Please design the body of a one-litre camping pot. Heights are from the underside of the base, radii from the axis.

- **Lid:** 148 mm over a round edge bead 2.2 mm thick. It drops in loosely and must not dip into the pot when pushed fully aside. Its strainer holes reach out to radius 68.4 mm, and with its knob it stands 25 mm above its seat.
- **Hinge brackets:** two, formed to a plain wall of 146 mm outside diameter, at heights 38.5 to 58.5 mm, 23° each side of the front. At proof load each brings 27 N up and 1,700 N·mm, pulling its bottom outward and towards the other bracket.
- **Folded handles:** they lie round the same wall, at heights 32 to 65 mm.
- **Stove:** arms carry it on a circle of 90 to 110 mm.

Packed with its lid, everything fits 180 mm across and 110 mm high. Expect acid food and sand scouring. We make 100,000 a year and cannot anneal between draws.

Acid and sand call for bare 304 stainless. I use 0.6 mm, because the brackets pull on small spots of the wall.

The pot is drawn in one go from a blank of about 270 mm, some 1.9 times the punch. The 10 mm base radius eases the draw and leaves a 126 mm flat, wider than the stove's circle. At 78 mm high it holds 1.14 litres to the seat, and with the lid it packs to 96 mm.

The seat meets the collar at 71 mm and slopes 5° to drain inward. The collar flares 20° and gives the lid 1.6 mm of play each way. Pushed aside, the lid's far edge would then just clear the 72.4 mm inside radius and drop in. A ledge rolled 2.5 mm inward stops that, and its 69.9 mm opening still clears the strainer holes when the lid is centred. The rim is curled to a 2.5 mm bead with its cut edge tucked against the collar.

CAD program (OpenSCAD, mm):

```openscad
// Pot.

$fn = 240;
ARC_STEP = 5;  // degrees between points on the profile's arcs

POT_T = 0.6;  // carries the brackets' welds
RIM_D = 160;
RIM_R = 1.25;  // outside of the curl
RIM_CURL = 300;  // degrees; tucks the cut edge against the collar
POT_D = 146;
POT_H = 78;
BASE_R = 10;
FLARE = 20;  // the collar opens upward and leads the lid in
SEAT_Z = 71;  // where the lid's seat meets the collar
SEAT_SLOPE = 5;  // drains into the pot
SEAT_BLEND_R = 1.2;
LEDGE = 2.5;  // rolled in under the collar, it widens the seat so that the lid cannot dip past it
LEDGE_H = 2;
POT_R = POT_D / 2;

// The point of the curl after a turn in degrees from the mouth.
function on_curl(radius, turn) =
    let (angle = 180 - FLARE - turn)
    [RIM_D / 2 - RIM_R + radius * cos(angle), POT_H - RIM_R + radius * sin(angle)];

MOUTH = on_curl(RIM_R, 0);
COLLAR_R = MOUTH.x - (MOUTH.y - SEAT_Z) * tan(FLARE);

function on_seat(radius) = [radius, SEAT_Z - (COLLAR_R - radius) * tan(SEAT_SLOPE)];

function heading(from, to) = atan2(to.y - from.y, to.x - from.x);

// Points of the arc that rounds a corner, at a depth in the sheet below its inside.
function bend(before, corner, after, radius, depth) =
    let (
        start = heading(before, corner),
        turn = heading(corner, after) - start,
        side = sign(turn),
        setback = radius * tan(abs(turn) / 2),
        centre = corner - setback * [cos(start), sin(start)]
            + side * radius * [-sin(start), cos(start)],
        r = side * radius + depth,
        steps = ceil(abs(turn) / ARC_STEP)
    )
    [for (i = [0:steps])
        let (a = start + turn * i / steps)
        centre + r * [sin(a), -cos(a)]];

// All bends from base to collar, at a depth in the sheet below its inside.
function pot_bends(depth) =
    let (
        wall = POT_R - POT_T,
        throat = on_seat(wall - LEDGE),
        points = [
            [0, POT_T],
            [wall, POT_T],
            throat + [LEDGE, -LEDGE - LEDGE_H],
            throat - [0, LEDGE_H],
            throat,
            on_seat(COLLAR_R),
            MOUTH
        ],
        radii = [BASE_R - POT_T, SEAT_BLEND_R, SEAT_BLEND_R, SEAT_BLEND_R, SEAT_BLEND_R]
    )
    [for (i = [0:len(radii) - 1])
        each bend(points[i], points[i + 1], points[i + 2], radii[i], depth)];

function reversed(list) = [for (i = [len(list) - 1:-1:0]) list[i]];

module half() {
    curl_r = RIM_R - POT_T;
    polygon(concat(
        // the pot's inside, from the axis over base, wall, ledge, seat and collar to the end of the curl
        [[0, POT_T]],
        pot_bends(0),
        [for (turn = [0:ARC_STEP:RIM_CURL]) on_curl(RIM_R, turn)],
        // and back along the outside
        [for (turn = [RIM_CURL:-ARC_STEP:0]) on_curl(curl_r, turn)],
        reversed(pot_bends(POT_T)),
        [[0, 0]]
    ));
}

module pot() {
    rotate_extrude() half();
}

pot();
```
